When a robot base reverses over a wet floor, its rear castors throw water forward into the side bays, where converters sit. Something has to shut that gap on each side; that makes 2,000 pieces a year. Measured outward from the robot's middle plane and up from the base plate's top, a battery box closes the middle out to 134 mm. A steel roof over the castors reaches out to 212 mm, with its top 81 mm up, and its front edge meets the piece's rear face. The base is 4.76 mm thick and has 7 mm holes at 178 and 202 mm. A frame wall ends against the front of the piece at 160 to 165 mm. It carries no load but spray.

The guard only has to fill a gap and stay put while it is welded. A flat plate does that, laser-cut from 3.04 mm S235, so that it welds to base and roof and is coated with them.

It runs from 136 to 212 mm out, which leaves about 2 mm to the battery box and ends level with the roof's edge. Its height of 81 mm brings its top flush with the roof's, so the roof's front edge butts against it and no slot stays open above the castor.

Two pegs, 6 mm wide and as long as the base is thick, drop into the 7 mm holes. With two of them the plate can't turn, and the welder needs no clamp to square it. There are no bends or openings, since nothing has to pass here.

The part in FreeCAD (millimetres):

```python
"""Splash guard. Keeps what a rear castor throws in reverse from the units in the side bay; the battery box shuts the middle.

x runs outward from the robot's middle plane, y up from the floor; the base plate's top is at y = 44.76.
"""

import FreeCAD as App
import Part
from FreeCAD import Vector

SHEET = 3.04
PLATE = 4.76
BASE_Z = 40
BASE_TOP = BASE_Z + PLATE
TAB_W = 20
PEG_W = 6
ROOF_Z = 121
ROOF_Y = 212
GUARD_Y = 136
GUARD_PEGS_Y = (178, 202)
ROOF_TOP = ROOF_Z + PLATE


def foot_tabs(points, width=TAB_W):
    """Tabs that reach down through the base from points on a plate's lower edge."""
    return [
        Part.makeBox(width, PLATE, SHEET, Vector(x - width / 2, y - PLATE, -SHEET / 2))
        for x, y in points
    ]


guard = Part.makeBox(
    ROOF_Y - GUARD_Y, ROOF_TOP - BASE_TOP, SHEET, Vector(GUARD_Y, BASE_TOP, -SHEET / 2)
)
guard = guard.multiFuse(foot_tabs([(y, BASE_TOP) for y in GUARD_PEGS_Y], PEG_W))

result = guard.removeSplitter()
Part.show(result)
```
